One small mount, please, for the radio receiver of a contest rover. The receiver weighs 24 g and is a plain box, 47 wide, 35 high and 16 deep, without screw holes. The club takes it out after the season.

It stands upright above the rear cross bar and reaches forward past it. Take the bar's centreline as zero height and the receiver's middle as zero width. The bar is 7.94 high and deep, and has two M3 through holes at 14 mm to each side. The receiver's underside is 16 above zero and its rear face is flush with the bar's rear face. Its leads plug in from above, so the top must stay open.

Behind the bar 20 mm is free to the next box.

The box has no holes, so it is held by double-sided tape, and the mount only has to offer a flat face in the right plane. The receiver's back is flush with the bar's rear face, so a flat plate bolted to that face meets both, and no fold is needed.

It is 1.52 mm 5052 sheet, cut by laser, 40 wide and 48 high. The lower edge is level with the bar's underside. The upper edge ends at 44, so 28 mm of the receiver's height is backed: 40 x 28 = 1,120 mm² of tape for a quarter of a newton. The receiver's top stands 7 mm higher, and the plugs stay free.

Two 3.2 mm holes, 28 apart, match the bar. The corners are rounded to 2 mm, since leads pass close by.

The part in FreeCAD (millimetres):

```python
"""Receiver plate."""

import FreeCAD as App
import Part
from FreeCAD import Vector

SHEET = 1.52
CLEAR = {2: 2.2, 3: 3.2}
RECEIVER_AT = (-47.5, 92)


def holes(part, d, points, reach=400):
    """Through holes in the part."""
    drills = [Part.makeCylinder(d / 2, reach, Vector(x, y, -reach / 2)) for x, y in points]
    return part.cut(drills)


RECEIVER_BOLTS_Y = (RECEIVER_AT[0] - 14, RECEIVER_AT[0] + 14)

plate = Part.makeBox(40, 48, SHEET, Vector(-20, -4, 0))
corners = [e for e in plate.Edges if e.BoundBox.ZLength > SHEET / 2]
plate = plate.makeFillet(2, corners)
plate = holes(plate, CLEAR[3], [(y - RECEIVER_AT[0], 0) for y in RECEIVER_BOLTS_Y])

result = plate
Part.show(result)
```
